Frame of a robot's forearm. Datum: elbow axis, x toward the tool, z from the frame's lower edge, millimetres.

- Elbow output: face at z 4, pilot 45, eight M3 threads on a 34 circle; fixed housing 54 across, up to z 3; fast-turning input shaft 18 across, up to z 5.
- Stop pin: 8, pressed in at (−41.5, 0).
- Tool shaft: bearing 30 x 42 x 10 at x 220, clamped from above by four M3 on a 50 circle.
- Ball screw at x 178; block below, M3 at y ±13.7. The carriage on its nut comes down to z 12.5, the nut's flange (30 x 18) to z 8.5.
- Motors at x 49 and 94.5, M3 at (±8, ±23.5) from each; idler at x 135.4, M3 at y ±23. Belts run at z 33.5, 3.5 and −6.5.
- Rail post: M4 at (180.5, −31.5) and (180.5, −24). Its tail and the rail pass down through the frame within x 160.5 to 174 and y −35.2 to −20.2, the sliding block and the carriage's wing that holds it within x 149.8 to 165 and y −38.2 to −17.2.
- Tool air: two 4 mm tubes come down through the deck at (45, 32.3) and (50, 32.3).
- Board bracket: M4 at (−33, ±14).
- Covers above and below: R50 at the elbow, R40 at the tool, 40 apart; M3 at (72, ±37), (196, ±31.5), (−29.3, ±29.3), (29.5, ±31).
- Tool pushes up 100 N. 100 yearly.

The frame ties the elbow to the tool shaft, so both seats belong in one stiff piece. At 100 a year it is milled from 6061 plate, 40 mm deep with 4 mm walls, its sides flush with the covers.

The 100 N makes 22 N m at the elbow, or 4 x 22 / (8 x 0.034) = 324 N in the most loaded screw. The floor there is 6 mm thick, which suits M3 x 10 screws.

A deck at z 20 carries motors and idler. Below it a pocket up to z 14 makes room for the belt at z 3.5 and its motor's pulley, and leaves 6 mm of deck. Toward the tool the deck steps down to z 11, which gives height to whatever slides above.

The bearing's seat is 9.7 mm deep, so the bearing stands 0.3 mm proud and its plate really clamps it. The rail post's holes are 4.8 mm, so the post can shift before it is tightened.

CAD program (CadQuery, mm):

```python
"""Forearm frame."""

import math
import cadquery as cq

FORE_L = 220
BAND = 40
ARM_Z = 155
FORE_Z, FORE_R = 210, (50, 40)
FRAME_WALL = 4
PITCH = {2: 0.4, 3: 0.5, 4: 0.7, 5: 0.8, 6: 1}
CLEAR = {2: 2.4, 3: 3.4, 4: 4.5, 5: 5.5, 6: 6.6}
LEAD_IN = 0.5
PROUD = 0.3  # the bearing stands so far out of its seat, more than its width can fall short, so that its plate clamps it
REDUCER_14 = dict(circle=64, body=54, out_z=19, shaft=18, out_d=45, out_circle=34)
OUTPUT_PILOT = 0.8
SLIP = 0.03
PRESS = 0.02
BEARING_PRESS = 0.01
ELBOW_PIN = dict(d=8, track=41.5, boss=8)
POCKET_R = 7
ELBOW_FLOOR, DECK_START, DECK, DECK_UNDER = 10, 24, 20, 14
NOSE_DECK, NOSE_DECK_START, NOSE_DECK_R = 11, 149.5, 10  # the deck steps down under the carriage
OUTPUT_Z = ARM_Z + BAND + REDUCER_14["out_z"] - FORE_Z
BELT_ROOM, BELT_CHANNEL, BELT_CHANNEL_H, NUT_WINDOW, CHANNEL_R = (35, 144), (40, 21), 8.5, (32, 21), 5
BELT_PITCH = 3
LIFT_BELT, ROLL_BELT_1, ROLL_BELT_2 = (18, 18, 104), (36, 16, 54), (60, 18, 97)  # teeth of both pulleys and of the belt
PULLEY_HOLE = 26
IDLER_HOLE = 27
SCREW_X = 178
SCREW_BLOCK_EARS = 13.7
BLOCK_THREAD = 7.5
SPLINE_BEARING, SPLINE_SHOULDER = (30, 42, 10), 38.6
RAIL_X = 167
RAIL_Y = -27.7
POST = (19, 15)
POST_HOLE = 4.8
POST_RECESS = 3
RAIL_WINDOW_X, RAIL_WINDOW_Y, WINDOW_R = (148, 175), -15.5, 3.3
AIR_SLOT, AIR_SLOT_AT = (20, 7), (52, 32.3)


def polar(radius, angle, about=(0, 0)):
    return about[0] + radius * math.cos(math.radians(angle)), about[1] + radius * math.sin(math.radians(angle))


def circle_of(radius, count, start=0, about=(0, 0)):
    return [polar(radius, start + 360 * k / count, about) for k in range(count)]


def corners(x, y):
    return [(sx * x, sy * y) for sx in (-1, 1) for sy in (-1, 1)]


def both_sides(*points):
    return [(x, s * y) for x, y in points for s in (-1, 1)]


def moved(points, x=0, y=0):
    return [(u + x, v + y) for u, v in points]


def pitch_radius(teeth):
    return teeth * BELT_PITCH / (2 * math.pi)


def belt_centres(first, second, teeth):
    """Distance between two pulleys that a belt of so many teeth fits."""
    r1, r2, c = pitch_radius(first), pitch_radius(second), teeth * BELT_PITCH / 2
    for _ in range(20):
        a = math.asin((r1 - r2) / c)
        c = (teeth * BELT_PITCH - r1 * (math.pi + 2 * a) - r2 * (math.pi - 2 * a)) / (2 * math.cos(a))
    return round(c, 2)


QUILL_AT = (FORE_L, 0)
SCREW_AT = (SCREW_X, 0)
LIFT_MOTOR_X = SCREW_X - belt_centres(*LIFT_BELT)
IDLER_X = FORE_L - belt_centres(*ROLL_BELT_2)
ROLL_MOTOR_X = IDLER_X - belt_centres(*ROLL_BELT_1)
ELBOW_OUTPUT = circle_of(REDUCER_14["out_circle"] / 2, 8)
ELBOW_STOP, NOSE_SCREWS, HOOD_SCREWS = (-ELBOW_PIN["track"], 0), both_sides(polar(41.5, 135), (29.5, 31)), both_sides((72, 37), (196, 31.5))
BRACKET_SCREWS = both_sides((-33, 14))
MOTOR_PLATE_SLOTS = corners(8, 23.5)
IDLER_SLOTS = both_sides((0, 23))
BEARING_PLATE_SCREWS, SCREW_BLOCK_SCREWS = circle_of(25, 4, 45, QUILL_AT), both_sides((SCREW_X, SCREW_BLOCK_EARS))
POST_SCREWS = [(RAIL_X + POST[0] - 5.5, RAIL_Y + s * POST[1] / 4) for s in (-1, 1)]
ALL = 150  # a depth that goes through any piece


def level(z):
    return cq.Workplane("XY", origin=(0, 0, z))


def holes(points, d, start=-ALL, end=ALL):
    return level(start).pushPoints(points).circle(d / 2).extrude(end - start)


def tapped(points, m, face, depth):
    """Blind threads upward from a face; the core is drilled three pitches deeper."""
    core = holes(points, m - PITCH[m], face, face + depth + 3 * PITCH[m])
    return holes(points, m, face, face + depth).union(core)


def seat(at, d, face, depth):
    """A bore with a lead-in."""
    way = cq.Vector(0, 0, math.copysign(1, depth))
    lead_in = cq.Solid.makeCone(d / 2 + LEAD_IN, d / 2, LEAD_IN, cq.Vector(*at, face), way)
    return holes([at], d, face, face + depth).union(cq.Workplane(obj=lead_in))


def rounded(size, radius, at, start, end):
    return level(start).center(*at).rect(*size).extrude(end - start).edges("|Z").fillet(radius)


def fore_plan(start, end, inset=0):
    """Two circles, the smaller so far along x, and the straight flanks between them."""
    big, small = FORE_R[0] - inset, FORE_R[1] - inset
    lean = math.degrees(math.acos((big - small) / FORE_L))
    a, b = polar(big, lean), polar(small, lean, (FORE_L, 0))
    return (
        level(start)
        .moveTo(*a)
        .threePointArc((-big, 0), (a[0], -a[1]))
        .lineTo(b[0], -b[1])
        .threePointArc((FORE_L + small, 0), b)
        .close()
        .extrude(end - start)
    )


def inside_forearm(x_start, x_end, start, end, side=FORE_R[0]):
    """A pocket between the frame's walls, from the near one up to a side."""
    room = cq.Workplane("XY", origin=(x_start, side - 2 * FORE_R[0], start)).box(
        x_end - x_start, 2 * FORE_R[0], end - start, centered=False
    )
    return fore_plan(start, end, FRAME_WALL).intersect(room)


DECK_THREADS = moved(MOTOR_PLATE_SLOTS, LIFT_MOTOR_X) + moved(MOTOR_PLATE_SLOTS, ROLL_MOTOR_X) + moved(IDLER_SLOTS, IDLER_X)
STACK_TOP = NOSE_DECK + PROUD
SPLINE_LIP = STACK_TOP - SPLINE_BEARING[2]
SPLINE_SEAT = SPLINE_BEARING[1] - BEARING_PRESS

# pockets with the round corners that a cutter leaves
elbow_pocket = (
    inside_forearm(-FORE_R[0], DECK_START, ELBOW_FLOOR, DECK)
    .cut(holes([ELBOW_STOP], 2 * ELBOW_PIN["boss"]))
    .edges("|Z and (<X or >X)")
    .fillet(POCKET_R)
)
nose_deck = (
    inside_forearm(NOSE_DECK_START, FORE_L + FORE_R[1], NOSE_DECK, DECK)
    .edges("|Z and <X")
    .fillet(NOSE_DECK_R)
)
belt_room = inside_forearm(*BELT_ROOM, 0, DECK_UNDER).edges("|Z").fillet(POCKET_R)
rail_window = inside_forearm(*RAIL_WINDOW_X, 0, DECK, RAIL_WINDOW_Y).edges("|Z").fillet(WINDOW_R)

belt_channel = rounded(BELT_CHANNEL, CHANNEL_R, ((BELT_ROOM[1] + SCREW_X - NUT_WINDOW[0] / 2) / 2, 0), 0, BELT_CHANNEL_H)
nut_window = rounded(NUT_WINDOW, CHANNEL_R, SCREW_AT, 0, NOSE_DECK)
# for the heads of the post's screws, beside the roll belt
post_recess = rounded((POST[0], POST[1] + 2), WINDOW_R, (RAIL_X + POST[0] / 2, RAIL_Y), 0, POST_RECESS)
air_slot = level(DECK_UNDER).center(*AIR_SLOT_AT).slot2D(*AIR_SLOT).extrude(DECK - DECK_UNDER)

frame = (
    fore_plan(0, BAND)
    .cut(fore_plan(DECK, BAND, FRAME_WALL))
    .cut(elbow_pocket)
    .cut(nose_deck)
    .cut(belt_room)
    .cut(belt_channel)
    .cut(holes([(0, 0)], REDUCER_14["body"] + 2, 0, OUTPUT_Z - OUTPUT_PILOT))
    .cut(holes([(0, 0)], REDUCER_14["out_d"] + SLIP, 0, OUTPUT_Z))
    .cut(holes([(0, 0)], REDUCER_14["shaft"] + 2))
    .cut(holes(ELBOW_OUTPUT + HOOD_SCREWS, CLEAR[3]))
    .cut(seat(ELBOW_STOP, ELBOW_PIN["d"] - PRESS, 0, DECK))
    .cut(holes(BRACKET_SCREWS, 4))
    .cut(holes(DECK_THREADS + NOSE_SCREWS[:2] + BEARING_PLATE_SCREWS, 3))
    .cut(tapped(NOSE_SCREWS[2:], 3, 0, 8))
    .cut(holes([(LIFT_MOTOR_X, 0)], PULLEY_HOLE))
    .cut(holes([(IDLER_X, 0)], IDLER_HOLE))
    .cut(rail_window)
    .cut(post_recess)
    .cut(holes(POST_SCREWS, POST_HOLE))
    .cut(air_slot)
    .cut(nut_window)
    .cut(tapped(SCREW_BLOCK_SCREWS, 3, 0, BLOCK_THREAD))
    .cut(seat(QUILL_AT, SPLINE_SEAT, NOSE_DECK, SPLINE_LIP - NOSE_DECK))
    .cut(holes([QUILL_AT], SPLINE_SHOULDER))
)

result = frame
```
